Cables run through the middle of a greased gear room, and this tube keeps the two apart. The joint is the forearm roll of a welding robot.

Take z = 0 at the housing's mouth, positive toward the forearm. The tube stands still. The housing has a 56 mm H7 bore from z = -140 to -122, where it opens into a machined seat 64 mm across, sunk 2 mm into the floor of the gear room. A hollow shaft with a 54 mm H9 bore turns round the tube's front part, from z = -16 to 29, at up to 71 rpm and through ±190°. No grease may pass between tube and shaft.

Inside lie an 18 mm torch cable and a 12 mm bundle of leads, which move and twist. Leave them 40 mm clear after a plastic lining 1.5 mm thick at each mouth. There is no load beyond the cables' rubbing. We make 1,500 robots a year.

With no load to carry, the tube can be thin aluminium. It is turned from 6061 tube.

Its rear 15 mm are 56.09 mm across and are pressed into the housing. A 62 mm collar meets the 64 mm seat in the floor of the gear room at z = -122 and sets the depth. From there the tube runs forward at 53.4 mm, which leaves 0.3 mm all round inside the turning shaft, and ends at z = 6.

An O-ring of 2.5 mm cord closes that gap. Its groove is 49.8 mm across, so the room to the shaft is 2.1 mm and the cord is squeezed by 16%. At 71 rpm the shaft slides over it at only 0.2 m/s, so no lip seal is needed. The groove is 3.2 mm wide, centred at z = 1, well inside the shaft.

The 47 mm bore leaves 44 mm inside the linings and still 1.4 mm of wall under the groove.

The part in build123d (millimetres):

```python
"""Roll tube."""

import math
from collections import namedtuple
from build123d import *

Flat = namedtuple("Flat", "face outline level stock")
Bore = namedtuple("Bore", "face at d top floor cored lead boss", defaults=(0, 0, 0))  # a boss is left standing in its middle
Notch = namedtuple("Notch", "face start end top floor")
DRILL_POINT = 140
NOTCH_WIDTH = 4
TIGHT = 0.09


def polar(r, angle, about=(0, 0)):
    return about[0] + r * math.cos(math.radians(angle)), about[1] + r * math.sin(math.radians(angle))


def circle_of(n, pcd, start=0, about=(0, 0)):
    return [polar(pcd / 2, start + 360 * k / n, about) for k in range(n)]


Hollow = namedtuple("Hollow", "bearing seal bore nose cap_d cap_h cap_spots cap_screw cap_seat ring_d ring_spots ring_screw")
J4_FACE = 192
ROOT_X = 217
J4 = Hollow((80, 120, 16, 99), (100, 120, 12), 54, ROOT_X - J4_FACE, 164, 21, circle_of(8, 142, 22.5), 6, 13, 108, circle_of(8, 67), 5)
TUBE_END = 6
TUBE_GAP = 0.3
O_RING_Z = 1
TUBE_RING_CORD = 2.5
J4_REAR = 52
J4_FLOOR = 70


def direction(face):
    return Vector(*[(face[1] == a) * (1 if face[0] == "+" else -1) for a in "XYZ"])


def point(face, spot, level):
    xyz = list(spot[:2])
    xyz.insert("XYZ".index(face[-1]), level)
    return Vector(*xyz)


def seat(face, spot=(0, 0), level=0, spin=0):
    """A place on a face, with z looking out of it."""
    return Plane(point(face, spot, level), (0, 1, 0) if face[1] == "X" else (1, 0, 0), direction(face)).location * Rot(0, 0, spin)


def arcs(outline, inset=0):
    """Start, middle, end and radius of each bend of an outline."""
    rings = [(Vector(u, v), r - inset) for u, v, r in outline]
    normals = [math.atan2((b - a).Y, (b - a).X) - math.acos((ra - rb) / (b - a).length) for (a, ra), (b, rb) in zip(rings, rings[1:] + rings[:1])]
    out = []
    for (centre, r), before, after in zip(rings, normals[-1:] + normals[:-1], normals):
        turn = (after - before) % math.tau if r > 0 else -((before - after) % math.tau)
        out.append((*[polar(r, math.degrees(before + turn * f), tuple(centre)) for f in (0, 0.5, 1)], r))
    return out


def rim(outline, axis="Z", level=0, inset=0):
    if len(outline) == 1:
        return Wire.make_circle(outline[0][2] - inset, Plane(seat("+" + axis, outline[0], level, 250)))
    bends, edges = [(*[point(axis, p, level) for p in bend[:3]], bend[3]) for bend in arcs(outline, inset)], []
    for (start, middle, end, r), following in zip(bends, bends[1:] + bends[:1]):
        if abs(r) > 1e-6:
            edges.append(Edge.make_three_point_arc(start, middle, end))
        edges.append(Edge.make_line(end, following[0]))
    return Wire(edges)


def sketch(outline, axis="Z", level=0, inset=0):
    return Face(rim(outline, axis, level, inset))


def prism(outline, axis, start, end, inset=0):
    return Solid.extrude(sketch(outline, axis, start, inset), direction("+" + axis) * (end - start))


def broken(section):
    """A section with its chamfers drawn out."""
    out = []
    for before, p, after in zip(section[-1:] + section[:-1], section, section[1:] + section[:1]):
        here = Vector(*p[:2])
        out += [tuple(here + (Vector(*q[:2]) - here).normalized() * p[2])[:2] for q in (before, after)] if len(p) > 2 else [p]
    return out


def half_section(section):
    return Face(Wire.make_polygon([(r, 0, z) for r, z in broken(section)]))


def round_body(section, face="+Z", spot=(0, 0), level=0):
    return Solid.revolve(half_section(section), 360, Axis.Z).moved(seat(face, spot, level, 250))


def drill_depth(holes):
    """How deep the drill's full diameter goes."""
    if holes.through:
        return holes.depth + 0.5 + 3.5 * holes.pitch
    return holes.depth + 2 * holes.pitch


def cuts(*features):
    """What the machines take away for these flats, notches, bores and holes."""
    out = []
    for f in features:
        way = 1 if f.face[0] == "+" else -1
        if isinstance(f, Flat):
            out.append(prism(f.outline, f.face[1], f.level, f.level + way * (f.stock + 0.5)))
            continue
        if isinstance(f, Notch):
            out.append(prism([(*end, NOTCH_WIDTH / 2) for end in (f.start, f.end)], f.face[1], f.floor, f.top + way * 0.5))
            continue
        r = f.d / 2
        if isinstance(f, Bore):
            depth = abs(f.top - f.floor)
            section = [(f.boss / 2, 0), (f.boss / 2, -depth), (r, -depth)] + ([(r, -f.lead), (r + f.lead, 0)] if f.lead else [(r, 0)])
        else:
            core, depth, thread = r - f.pitch / 2, drill_depth(f), f.depth + 2 * f.pitch * f.through
            section = [(0, 0), (0, -depth - core / math.tan(math.radians(DRILL_POINT / 2))), (core, -depth)] + [(core, -thread), (r, -thread)] * bool(f.pitch) + [(r, 0)]
        out += [round_body(section, f.face, spot, f.top) for spot in f.at]
    return out


def turned(section, *features):
    with BuildPart() as piece:
        revolve(half_section(section), Axis.Z)
        for feature in features:
            add(cuts(feature), mode=Mode.SUBTRACT)
    return piece.part


def guide_section(joint, floor, rear):
    """Pressed into the housing up to its collar; its O-ring runs in the shaft."""
    r, (low, high) = joint.bore / 2, (O_RING_Z + way * 0.64 * TUBE_RING_CORD for way in (-1, 1))
    press, land, groove = r + 1 + TIGHT / 2, r - TUBE_GAP, r - 0.84 * TUBE_RING_CORD
    return [(r - 3.5, rear, 1), (press, rear, 0.6), (press, floor), (r + 4, floor), (r + 4, floor + 2), (land, floor + 2), (land, low), (groove, low),
            (groove, high), (land, high), (land, TUBE_END, 0.6), (r - 3.5, TUBE_END, 1)]


ROLL_TUBE = guide_section(J4, J4_FLOOR - J4_FACE, J4_REAR + 3 - J4_FACE)

result = turned(ROLL_TUBE)
```
